Mortar sets on hopper walls unless something keeps it moving. Two of these parts, on opposite sides of a 40 mm auger shaft, turn with it and sweep the wall. That makes 12 a year.

Heights count from the joint between cylinder and cone. The cylinder's inner radius is 198 mm. The cone starts at -8 and narrows to 73 mm radius at -158. The auger's own flight rises to -80 beneath the part, and an overflow opening begins at +283. Grains reach 8 mm and must not wedge between part and wall.

The drive can give 160 N m at its peak. Assume a lump jams one outer end and takes all of it. The mortar is wet, alkaline and abrasive, and the hopper is washed daily.

The shape is a blade that follows the wall, held by an arm at each end so that mortar passes through the middle. All of it is one flat profile, laser-cut from 12 mm 304 plate and welded to the shaft.

The blade runs from -70 to +230 mm and is 36 mm wide along the cylinder. It stays 12 mm from the wall and about 14 mm from the cone, so an 8 mm grain goes through.

The jam sets the thickness. At 186 mm radius, 160 N m is 860 N. On one arm, 50 mm wide at the shaft, it gives 860 x 166/(50 x 12²/6) = 119 MPa. An 8 mm plate would see 268 MPa and bend for good.

The arms taper from 50 mm toward the blade, and the corners away from the shaft are rounded 6 mm.

The part in CadQuery (millimetres):

```python
"""Scraper. A blade that follows the wall and the cone, on an arm at each end; y = 0 is the top of the cone. Two stand opposite."""

import cadquery as cq

HOPPER_D = 400
HOPPER_T = 2
HOPPER_BORE = HOPPER_D - 2 * HOPPER_T
CONE_H, CONE_D, CONE_R = 160, 150, 8
SHAFT_D = 40
SCRAPER_W, SCRAPER_ROOT, SCRAPER_T, SCRAPER_GAP, SCRAPER_Z = 36, 50, 12, 12, (-70, 230)  # 120 MPa at the drive's peak

edge, (low, top), shaft = HOPPER_BORE / 2 - SCRAPER_GAP, SCRAPER_Z, SHAFT_D / 2
toe = edge + low * (HOPPER_D - CONE_D) / 2 / (CONE_H - CONE_R - HOPPER_T)
outline = [
    (shaft, low), (toe, low), (edge, 0), (edge, top), (shaft, top), (shaft, top - SCRAPER_ROOT), (edge - SCRAPER_W, top - SCRAPER_W),
    (edge - SCRAPER_W, SCRAPER_W / 2), (toe - SCRAPER_W / 2, low + SCRAPER_W), (shaft, low + SCRAPER_ROOT),
]
scraper = (
    cq.Workplane("XY", origin=(0, 0, -SCRAPER_T / 2))
    .polyline(outline)
    .close()
    .extrude(SCRAPER_T)
    .edges("|Z")
    .filter(lambda e: e.Center().x > SHAFT_D)
    .fillet(6)
)

result = scraper
```
